Two 12 mm hydraulic hoses and a 10 mm cable climb a forklift's mast side by side, 14 apart, turn over the top and run down to the carriage. They need a guide wheel there that makes them bend on a radius of 100 to their centres, the same as the lifting chains beside them. It turns on a fixed steel axle of 45, between two sleeves that leave it 50.5 of width. A guard plate passes 115 above the axle's centre. The lines pull with about 100 N and run at 0.1 m/s at most, some 2.4 turns for a full lift. Paper dust is in the air. The yearly number is 60.

Load and speed are so low that no bearing is needed. The lines pull down on both sides, and 200 N over a bore 45 × 48 presses with 0.09 MPa. Acetal runs on steel at that without grease, which would collect dust. The bore is 45.2 mm, with chamfered ends.

The tread has a radius of 94 mm, so a 12 mm hose bends on exactly 100 to its centre. Three lines at 14 pitch take 40 mm; the groove is 42 wide between two 4 mm flanges. The whole wheel is 50 wide and has 0.25 mm of play at each side.

The flanges reach a radius of 105 mm. That leaves 10 mm under the guard plate, less than a hose's thickness, so a slack hose can't climb out. At 60 a year the wheel is turned from a sawn blank; a mould would not pay.

The part in OpenSCAD (millimetres):

```openscad
// Hose pulley.

$fn = 180;

PULLEY_R = 100;
PULLEY_D = 210;
PULLEY_W = 50;
SHAFT_D = 45;

// Revolves a half section in (radius, z).
module turned(corners) {
    rotate_extrude()
        polygon(corners);
}

function pulley_rim(tread) =
    let (r = PULLEY_D / 2, w = PULLEY_W / 2)
    [
        [r - 0.5, -w], [r, 0.5 - w], [r, 4 - w], [tread, 4 - w],
        [tread, w - 4], [r, w - 4], [r, w - 0.5], [r - 0.5, w]
    ];

HOSE_TREAD = PULLEY_R - 6;

bore = SHAFT_D / 2 + 0.1;
w = PULLEY_W / 2;

turned(concat(
    pulley_rim(HOSE_TREAD),
    [[bore + 1, w], [bore, w - 1], [bore, 1 - w], [bore + 1, -w]]
));
```
